A round-tipped, gilded pin of 2 mm rests on this part and leaves it the moment a die bonder's tool touches down; the break in a 12 V, 2 mA circuit is the machine's touchdown signal. It lies on an insulating board, and from the pin's landing point (x right, y back) the board ends at x = 2.2 and y = -3 and 99.5, two bare screw heads of 6.7 mm are centred at x = -7.3, and the signal wire is soldered on at about y = 96.5. Between y = 33.5 and 78.5 the rocker, the circuit's other pole, passes 2 mm above the board, and only 1 mm at its rear end when tipped; the pin presses with as little as 0.1 x 118.5 / 59.5 = 0.2 N, thousands of times a week in room air, and 100 are needed a year.

With only 0.2 N and 2 mA, a film of oxide could keep the contact open, and the machine would miss its signal. The strip is therefore plated with gold over nickel. The base is brass, which solders well and is laser-cut from thin strip.

It is 0.5 mm thick because of the rocker. Tipped, the rocker comes down to 1 mm above the board, which leaves 0.5 mm of air. A 1 mm strip would leave none, and the rocker would close the circuit just when it should be open.

The width of 4 mm gives the 2 mm pin a landing with room for error, and keeps the edge 1.9 mm from the screw heads. The strip is 100.5 mm long, so the wire is soldered on behind the rocker, well away from the landing point. Both ends are round. It is glued down, so no screw has to pass through live metal.

The model, in build123d:

```python
"""Contact strip. The pin lands on its front end; the signal wire is soldered to the other."""

from build123d import *

UP = (0, 0, 1)
CUT = Mode.SUBTRACT
SUPPORT_Z = 110.5
SUPPORT_T = 5
SUPPORT_TOP = SUPPORT_Z + SUPPORT_T
CONTACT_BOARD_Y = (10.5, 113)
CONTACT_BOARD_T = 3
CONTACT_STRIP_T = 0.5
CONTACT_BLOCK_Y = (9.5, 17.5)
CONTACT_D = 2
CONTACT_AT = Vector(6.3, sum(CONTACT_BLOCK_Y) / 2, SUPPORT_TOP + CONTACT_BOARD_T + CONTACT_STRIP_T + CONTACT_D / 2)  # centre of the pin's round tip


def slot(width, start, end, way, depth, mode=CUT):
    """A round-ended slot between two centres."""
    start, end = Vector(start), Vector(end)
    with BuildSketch(Plane((start + end) / 2, x_dir=end - start, z_dir=way)) as sketch:
        SlotCenterToCenter((end - start).length, width)
    extrude(sketch.sketch, depth, dir=way, mode=mode)


with BuildPart() as strip:
    slot(4, (0, 0, 0), (0, sum(CONTACT_BOARD_Y) - 2 * CONTACT_AT.Y, 0), UP, CONTACT_STRIP_T, Mode.ADD)

result = strip.part
```
